A drone's fin carries on below the tail boom, and its lowest part needs a rib that keeps the two skins apart and ties them to the spar.

Take the spar, an upright carbon tube of 6 mm, as the datum. At the rib's height the leading edge lies 74 ahead of it and the trailing edge 68 behind. The section is symmetrical and 14 mm thick, with skins of 0.9 mm polycarbonate. A solid strip backs the leading edge for the first 10 mm.

Side load on this end of the fin is about 3 N at cruising speed, plus bumps when the tail is set down. The skins grow and shrink more than most things you could put between them, and the aircraft stands in the sun. We build 150 a year.

With 3 N to carry, the rib only has to hold a shape, so 3 mm birch plywood, laser-cut and varnished, is plenty.

The skins' growth decides the outline. It lies 0.6 mm inside them all round, which leaves room for foam tape that bonds and still gives. The nose is cut off 12 mm behind the leading edge, clear of the backing strip. The tail stops 18 mm short of the trailing edge, where the rib is down to about 2 mm high and more length would only break off.

That makes it 112 mm long and about 11 high. The spar's hole is 6.2, for a glue line of 0.1, and leaves some 1.8 mm of wood on either side. A second 6.2 hole lies 18 mm ahead of it, as in the fin's upper ribs, where cables pass. None comes down here, and with 2.5 mm of wood on either side the hole does no harm.

The part in OpenSCAD (millimetres):

```openscad
// Fin foot rib, drawn flat.
//
// x runs aft from the tip of the drone's nose, so the spar's axis is at x = 1390, y = 0; z points down from the rib's upper face.
// The heights in FIN_ROWS and FIN_RIBS count up from the tail boom's axis.

$fn = 96;

SKIN = 0.9;
EDGE = 0.6;  // half the thickness of a trailing edge
BOND = 0.1;  // glue line round a tube or a frame
TAPE = 0.6;  // foam tape bonds the skins on the ribs, and lets sheet and plywood expand unlike
NOSE_STRIP = 10;
PLY = 3;
LEAD_IN = 0.5;
// height, leading edge, trailing edge, thickness
FIN_ROWS = [
    [-128, 1376, 1457, 3], [-121, 1346, 1457, 9], [-96, 1317, 1458, 14], [-25, 1270, 1459, 20],
    [0, 1265, 1459.5, 21], [25, 1268, 1460, 21], [140, 1304, 1461, 17.5], [252, 1340, 1461.5, 13.5],
    [268, 1348, 1461.5, 9], [275, 1364, 1461.5, 3]
];
GNSS_X = 1390;
FIN_RIBS = [-95, 44, 243];
FIN_SPAR_D = 6;
STEPS = 16;  // facets between two points of a spline
eps = 0.01;

// The row at a station, on curves that pass through the rows and never overshoot them.
function along(rows, at) =
    let (
        n = len(rows),
        rates = [for (i = [0:n - 2]) (rows[i + 1] - rows[i]) / (rows[i + 1][0] - rows[i][0])],
        slopes = [
            rates[0],
            for (i = [1:n - 2]) [
                for (j = [0:3])
                    let (p = rates[i - 1][j], q = rates[i][j])
                    p * q > 0 ? 2 * p * q / (p + q) : 0
            ],
            rates[n - 2]
        ],
        k = min(max(len([for (r = rows) if (r[0] <= at) 1]) - 1, 0), n - 2),
        h = rows[k + 1][0] - rows[k][0],
        t = (at - rows[k][0]) / h
    )
    hermite(rows[k], rows[k + 1], h * slopes[k], h * slopes[k + 1], t);

// The point at the share t between a and b, with the tangents p and q there.
function hermite(a, b, p, q, t) =
    (1 + 2 * t) * pow(1 - t, 2) * a + t * pow(1 - t, 2) * p
    + t * t * (3 - 2 * t) * b + t * t * (t - 1) * q;

// Height of a symmetric NACA four-digit surface over its chord at the share s.
function foil(s, thick) =
    thick * 5 * (0.2969 * sqrt(s) - 0.126 * s - 0.3516 * pow(s, 2) + 0.2843 * pow(s, 3) - 0.1036 * pow(s, 4))
    + EDGE * s;

// Points of one surface from the nose to x = end, wall inside the outer one.
function contour(row, side, wall, sweep, end) =
    let (
        le = row[1],
        te = row[2],
        thick = row[3],
        nose = wall * norm([1, sweep]),
        reach = (end - le - nose) / (te - le - nose - wall)
    )
    [
        [le + nose, 0],
        for (k = [1:16])
            let (
                s = reach * pow(k / 16, 2),
                high = foil(s, thick),
                slope = atan2(foil(s + 1e-4, thick) - high, 1e-4 * (te - le))
            )
            [
                le + nose + s * (te - le - nose - wall),
                side * (high - wall * (1 - (1 - 2 * s) * sin(slope)) / cos(slope))
            ]
    ];

// Tangent at a of the cubic through four points.
function end_tangent(a, b, c, d) = (-11 * a + 18 * b - 9 * c + 2 * d) / 6;

// Tangents from point i on that keep the curvature continuous; g and c carry the elimination forward.
function tangents(p, last, g, c = 0, i = 1) =
    i == len(p) - 1 ? [last] :
    let (
        c1 = 1 / (4 - c),
        g1 = (3 * (p[i + 1] - p[i - 1]) - g) * c1,
        rest = tangents(p, last, g1, c1, i + 1)
    )
    concat([g1 - c1 * rest[0]], rest);

// A cubic spline through the points, evenly spaced in its parameter.
function spline(p) =
    let (
        n = len(p),
        first = end_tangent(p[0], p[1], p[2], p[3]),
        last = -end_tangent(p[n - 1], p[n - 2], p[n - 3], p[n - 4]),
        m = concat([first], tangents(p, last, first))
    )
    [
        for (i = [0:n - 2], j = [0:STEPS - 1]) hermite(p[i], p[i + 1], m[i], m[i + 1], j / STEPS),
        p[n - 1]
    ];

// A whole section in x and y, wall inside the skin's outside, cut off at x = end.
module aerofoil(row, wall, sweep, end) {
    upper = contour(row, 1, wall, sweep, end);
    lower = contour(row, -1, wall, sweep, end);
    polygon(spline([
        for (i = [len(upper) - 1:-1:0]) upper[i],
        for (i = [1:len(lower) - 1]) lower[i]
    ]));
}

// A rib's outline; start cuts its nose off, to clear a joining strip.
module rib_section(row, sweep, end, start) {
    difference() {
        aerofoil(row, SKIN + TAPE, sweep, end);
        translate([row[1] - 1, -50])
            square([start - row[1] + 1, 100]);
    }
}

function behind_strip(row) = row[1] + NOSE_STRIP + TAPE + LEAD_IN;

module fin_rib(k) {
    y = FIN_RIBS[k] + (FIN_RIBS[k] > 0 ? PLY : 0);
    row = along(FIN_ROWS, y);
    sweep = along(FIN_ROWS, y + 0.5)[1] - along(FIN_ROWS, y - 0.5)[1];

    difference() {
        linear_extrude(PLY)
            rib_section(row, sweep, row[2] - 18, behind_strip(row) + 1);
        // the spar, and a hole that only the fin's upper ribs need, for cables
        for (x = [GNSS_X, GNSS_X - 18])
            translate([x, 0, -eps])
                cylinder(r = FIN_SPAR_D / 2 + BOND, h = PLY + 2 * eps);
    }
}

k = 0;

fin_rib(k);
```
